The drone's two data antennas are rods about 185 mm long and up to 14 mm thick, standing out from the belly. Each is held by a bulkhead thread of 6 mm through the body's skin, with an 8 mm nut inside. The skin is only 0.3 mm aluminium, and bends too easily round that thread.

Design a reinforcement for the inside of the skin, 120 a year. Taking the thread as datum, the hull curves round the body with a radius of about 115 mm and is nearly straight fore and aft. The thread reaches 8 mm inward, and the nut needs 2 of that.

At 40 m/s the drag is about 2.3 N, acting 97 mm from the skin. Engine vibration adds to it for hours at a time.

The drag gives 2.3 x 0.097 = 0.22 N m at the root of the rod, all of it bending the skin round a 6 mm thread. A thicker patch, bonded on, is the direct cure. With 0.8 mm added to 0.3 the thickness is 1.1. Local bending stress falls with its square, by (1.1 / 0.3)² = 13 times.

The patch is 5052-H32, which takes rolling well, and aluminium on aluminium sets up no corrosion pair. It is laser cut flat and then rolled to a 115 mm radius, so the glue line stays thin and even.

It measures 32 mm along the hull and 48 round it, with 8 mm corners so that no sharp point starts to peel. The hole is 6.5 for the thread. Skin and patch together use little of the 8 mm thread, so the nut still has full engagement.

The model, in build123d:

```python
"""Antenna doubler. Rolled to the hull and bonded inside it, it spreads a bulkhead fitting's load over the thin shell."""

from build123d import *

ANTENNA_HOLE = 6.5
DOUBLER, DOUBLER_SIZE, DOUBLER_RADIUS, DOUBLER_CORNER = 0.8, (32, 48), 115, 8  # the size is given along the hull and round it
hole = ANTENNA_HOLE

with BuildPart() as doubler:
    with BuildSketch(Plane.YZ):
        with Locations((0, -DOUBLER_RADIUS)):
            Circle(DOUBLER_RADIUS)
            Circle(DOUBLER_RADIUS - DOUBLER, mode=Mode.SUBTRACT)
    extrude(amount=DOUBLER_SIZE[0], both=True)
    with BuildSketch():
        RectangleRounded(*DOUBLER_SIZE, DOUBLER_CORNER)
        Circle(hole / 2, mode=Mode.SUBTRACT)
    extrude(amount=10, both=True, mode=Mode.INTERSECT)

result = doubler.part
```
